We need a filler for the hollow side rail of a field robot, at each bolt that holds a wheel leg. The rail is 39.65 mm wide and 65.05 mm high inside, and open at its rear end. Take the M12 leg bolt as datum. It crosses the rail's width at mid-height and is tightened to 33 kN, which the 2.4 mm rail walls can't take alone.

An M8 screw also enters from above, 23 mm along the rail from the bolt. By turning it, the fitter lifts a gearbox to tension a chain, with up to 500 N on the screw. Its tip moves between 4 mm below and 16 mm above the bolt's axis, and the filler must hold it throughout. Outdoor use, damp inside the rail. 100 a year.

The filler has to carry clamp force across the rail and give the tension screw a thread. I saw it from 63.5 mm square 6061 bar. The bar's section fits the rail's height with 1.5 mm to spare, and the sawn length of 39.4 mm fills the width to within 0.25 mm, so the walls close on solid metal before they buckle.

The bolt hole is 12.5 mm. The M8 thread takes only the top 20 mm, and below it the hole opens to 9 mm so that the tip runs free. With the screw fully raised, about 15.6 mm of thread still engages, nearly twice its diameter.

The block sits 10 mm off the bolt, toward the screw. Centred on the bolt, it would leave about 4 mm of metal outside the screw hole; now there is 14 mm there and 15 mm beyond the bolt.

The part in CadQuery (millimetres):

```python
"""Rail block. The leg bolt runs along z through the origin; the tension screw comes from +y."""

import cadquery as cq

CLEAR = {3: 3.4, 4: 4.5, 5: 5.5, 6: 6.6, 8: 9, 10: 11, 12: 13, 16: 16.5, 20: 20.5}
RAIL_BLOCK, RAIL_BLOCK_SHIFT = (63.5, 63.5, 39.4), 10  # fills the rail at each leg bolt, so that the bolt clamps solid metal
LEG_BOLT_X = 66
LEG_HOLE = 12.5
TENSION_X, TENSION_THREAD = 43, 20  # two screws stand in the rail blocks and lift the gearbox by their heads

_, high, _ = RAIL_BLOCK
filler = (
    cq.Workplane("XY")
    .box(*RAIL_BLOCK)
    .translate((-RAIL_BLOCK_SHIFT, 0, 0))
    .faces(">Z")
    .workplane(origin=(0, 0, 0))
    .hole(LEG_HOLE)
    .faces("<Y")
    .workplane(origin=(TENSION_X - LEG_BOLT_X, 0, 0))
    .cboreHole(8, CLEAR[8], high - TENSION_THREAD)
)

result = filler
```
